- Job: the leaf under an artificial foot. It takes the ground load from heel to toe and passes it to a spring blade above.
- Datum: ground below the ankle centre; x forward, z up, mm.
- It lies in a soft foot shell whose floor is at z = 32 back to the heel, falls from x = -45 to z = 22 at x = 75, and rises by 6° from x = 132. Room: x = -112 to 178, 80 wide at the ball, 58 at x = -80.
- Spring blade: flat underside at z = 28.5 from x = 97 to 123, 16 wide. Two M5 countersunk bolts come from below at x = 102.9 and 116.9. Behind them its underside rises on a 150.5 radius about x = 96.9, z = 179.
- Two rubber wedges, 20 wide together, stand from x = -24 to 38; their rear face is upright up to z = 54. Heel strike drives them backward with up to 2 kN.
- Loads: 1,600 N up at x = -95; 1,334 N up at x = 75.
- 4,000 a year.

The heel load bends a long, low part, so depth is put only where the moment is. A 3.5 mm plate, 44 wide at the heel, 60 at the ball and 64 ahead of it, spreads the load on the soft shell. A keel, 25 wide where it leaves the plate at the heel and 29 at the toe, stiffens it from above. The keel is highest, z = 44, under the wedges and drops to give 6.5 mm in all at the toe bolts.

Heel strike bends it hardest near x = -45, where the section modulus at the keel's top is about 490 mm³: 1,600 N x 50 mm / 490 = 163 MPa, modest for 7075-T6.

A buttress behind the wedges stops them sliding back. It is 5.5 mm thick at its foot and about 22 wide: 2 kN x 5 mm / 111 mm³ = 90 MPa, with 4 mm root fillets.

Drop forging gives plate, keel and buttress in one blow direction. The die parts in the middle of the plate, and the keel has 10° of draft. The bolt holes are drilled in a jig and countersunk below.

Ahead of the wedges the keel's top steepens from 1 in 5 to 1 in 4.7, and so clears the spring blade's bend by 0.3 mm. At 1 in 5 all the way it would touch the blade at x = 67, with no gap for paint or for a forging that comes out a few tenths high, which would hold the blade off its seat at the bolts. The top is forged 1 mm high from x = 40 to 128 and milled there, slope and seat in one setting, so that the gap doesn't hang on the forging.

The part in build123d (millimetres):

```python
"""Sole blade."""

import math
from collections import namedtuple
from build123d import *

UP = (0, 0, 1)
SIDES = (-1, 1)
DRILL_POINT = 118
Drilling = namedtuple("Drilling", "at along d depth thread thread_depth lead", defaults=(0, 0, 0))


def polar(radius, degrees, centre=(0, 0)):
    return centre[0] + radius * math.cos(math.radians(degrees)), centre[1] + radius * math.sin(math.radians(degrees))


HEEL_X, BALL_OF_FOOT_X, TOE_BREAK_X, HEEL_BED, BALL_BED, TOE_SPRING, BED_R = -45, 75, 132, 29.5, 19.5, 6, 100  # 10 mm heel rise
SHELL_WALL = 2.5
INNER_BLADE_T = 4
OUTER_BLADE_T = 10
BLADE_GAP = 1
ANKLE_R = 25
ANKLE_X = -13
ANKLE_Z = 162
ANKLE_BEND = 105
BLADE_STRAIGHT = 12
BLADE_TOE_FLAT = 26
BLADE_STACK = INNER_BLADE_T + BLADE_GAP + OUTER_BLADE_T
SOLE_BLADE_T, SOLE_PLATE_T, SOLE_PLATE_EDGE = 6.5, 3.5, 1.5  # a wide plate with rounded edges, under a keel that is this thick at the toe bolts
SOLE_BLADE_TOP = BALL_BED + SHELL_WALL + SOLE_BLADE_T
INSTEP_START = polar(BLADE_STRAIGHT, 180 + ANKLE_BEND, polar(ANKLE_R, 90 + ANKLE_BEND, (ANKLE_X, ANKLE_Z)))
INSTEP_R = (INSTEP_START[1] - SOLE_BLADE_TOP - BLADE_STACK) / (1 + math.cos(math.radians(ANKLE_BEND)))
INSTEP_CENTRE = polar(INSTEP_R, ANKLE_BEND - 90, INSTEP_START)
TOE_BOLT_PITCH = 14
TOE_BOLT_HOLE = 5.5
TOE_CLAMP_X = INSTEP_CENTRE[0] + BLADE_TOE_FLAT / 2
TOE_BOLTS = [TOE_CLAMP_X + side * TOE_BOLT_PITCH / 2 for side in SIDES]
WEDGE_BACK = -24
SOLE_BLADE_BACK, SOLE_BLADE_FRONT, SOLE_BLADE_W, SOLE_HEEL_W = -108, 170, 64, 44
SOLE_BLADE_EDGE = ((SOLE_BLADE_BACK, SOLE_HEEL_W / 2, 20), (30, SOLE_HEEL_W / 2, BED_R), (85, SOLE_BLADE_W / 2, BED_R), (SOLE_BLADE_FRONT, SOLE_BLADE_W / 2, 26))
KEEL_BACK, KEEL_FRONT, KEEL_W, KEEL_DRAFT, KEEL_ROOT = -103, 158, 30, 10, 3
SOLE_BLADE_RIDGE = ((-120, 35), (WEDGE_BACK, 44), (22, 40.5, BED_R), (40, 36.9), (79.5, SOLE_BLADE_TOP, BED_R), (130, SOLE_BLADE_TOP, BED_R), (190, 30.5))  # steeper from x = 40, to clear the spring blade's bend by 0.3; milled from there to the seat's end
BUTTRESS_T, BUTTRESS_TOP, BUTTRESS_LEAN, BUTTRESS_ROOT = 5.5, 56, 1, 4  # holds the wedges, which heel strike drives backward
SOLE_BLADE_HOLES = [Drilling((x, 0, SOLE_BLADE_TOP - SOLE_BLADE_T), UP, TOE_BOLT_HOLE, SOLE_BLADE_T + 1, lead=(11.2 - TOE_BOLT_HOLE) / 2) for x in TOE_BOLTS]


def outline(corners, plane=Plane.XY, grow=0):
    """A polygon whose corners are rounded by their third number."""
    with BuildSketch() as sketch:
        with BuildLine():
            Polyline([corner[:2] for corner in corners], close=True)
        make_face()
        for x, y, radius in (corner for corner in corners if len(corner) == 3):
            fillet(sketch.vertices().sort_by_distance((x, y, 0))[0], radius)
        if grow:
            offset(amount=grow)
    return plane * sketch.sketch


def both_sides(edge):
    """The corners of an outline that is symmetric about x, from those of one edge."""
    return [*((x, -y, *radius) for x, y, *radius in edge), *edge[::-1]]


def across(corners, grow=0, plane=Plane.XZ, width=300):
    """An outline drawn right through the leg."""
    with BuildPart() as prism:
        extrude(outline(corners, plane.offset(-width / 2), grow), width, dir=plane.z_dir)
    return prism.part


def half_section(*points):
    """The section of a turned piece, to revolve about Z."""
    with BuildSketch(Plane.XZ) as sketch:
        with BuildLine():
            for start, end in zip(points, (*points[1:], points[0])):
                if len(end) == 3:
                    RadiusArc(start[:2], end[:2], end[2])
                else:
                    Line(start[:2], end)
        make_face()
    return sketch.sketch


def drill(*holes, flat=False):
    """Feature: drilled, tapped and chamfered holes; flat ones are bored or milled."""
    for hole in holes:
        mouth = (hole.thread or hole.d) / 2
        point = 0 if flat else hole.d / 2 / math.tan(math.radians(DRILL_POINT / 2))
        wall = [(mouth + hole.lead + 0.3, -0.3), (mouth, hole.lead)] if hole.lead else [(mouth, -0.3)]
        if hole.thread:
            wall += [(mouth, hole.thread_depth), (hole.d / 2, hole.thread_depth)]
        section = half_section((0, -0.3), *wall, (hole.d / 2, hole.depth), (0, hole.depth + point))
        revolve(Plane(hole.at, z_dir=hole.along) * Rot(0, 0, 37) * section, Axis(hole.at, hole.along), mode=Mode.SUBTRACT)


def footbed(lift):
    """Corners of the line that the foot stands on, raised square to itself by lift."""
    slope = math.atan2(HEEL_BED - BALL_BED, BALL_OF_FOOT_X - HEEL_X)
    shift, toe_shift = lift * math.tan(slope / 2), lift * math.tan(math.radians(TOE_SPRING / 2))
    toe_break = (TOE_BREAK_X - toe_shift, BALL_BED + lift)
    return [(-150, HEEL_BED + lift), (HEEL_X + shift, HEEL_BED + lift, BED_R + lift), (BALL_OF_FOOT_X + shift, BALL_BED + lift, BED_R - lift),
            (*toe_break, BED_R - lift), polar(90, TOE_SPRING, toe_break)]


def under_footbed(lift):
    return across((*footbed(lift), (230, -20), (-150, -20)))


def sole_blade_plan():
    return outline(both_sides(SOLE_BLADE_EDGE))


def under_sole_ridge():
    """The buttress stands on the ridge's crest."""
    heel, (_, crest), *ahead = SOLE_BLADE_RIDGE
    back = WEDGE_BACK + BUTTRESS_LEAN - BUTTRESS_T
    buttress = ((back, crest, BUTTRESS_ROOT), (back + BUTTRESS_LEAN, BUTTRESS_TOP, 1.5), (WEDGE_BACK, BUTTRESS_TOP, 1.5), (WEDGE_BACK + BUTTRESS_LEAN, crest, BUTTRESS_ROOT))
    return outline((heel, *buttress, *ahead, (ahead[-1][0], 0), (heel[0], 0)))


def sole_blade_forging():
    with BuildPart() as plate:
        extrude(sole_blade_plan(), 60)
        add(under_footbed(SHELL_WALL + SOLE_PLATE_T), mode=Mode.INTERSECT)
        add(under_footbed(SHELL_WALL), mode=Mode.SUBTRACT)
        fillet(plate.faces().filter_by(lambda face: abs(face.normal_at().Z) < 0.1).edges().filter_by(Axis.Z, reverse=True), SOLE_PLATE_EDGE)
    with BuildPart() as forging:
        with BuildSketch(Plane(((KEEL_BACK + KEEL_FRONT) / 2, 0, BALL_BED + SHELL_WALL))):
            SlotOverall(KEEL_FRONT - KEEL_BACK, KEEL_W)
        extrude(amount=40, taper=KEEL_DRAFT)
        add(under_footbed(SHELL_WALL + 1), mode=Mode.SUBTRACT)
        add(plate.part)
        fillet(forging.edges(Select.NEW), KEEL_ROOT)
        extrude(Plane.XZ * under_sole_ridge(), SOLE_BLADE_W, both=True, mode=Mode.INTERSECT)
    return forging.part


with BuildPart() as sole:
    add(sole_blade_forging())
    drill(*SOLE_BLADE_HOLES, flat=True)

result = sole.part
```
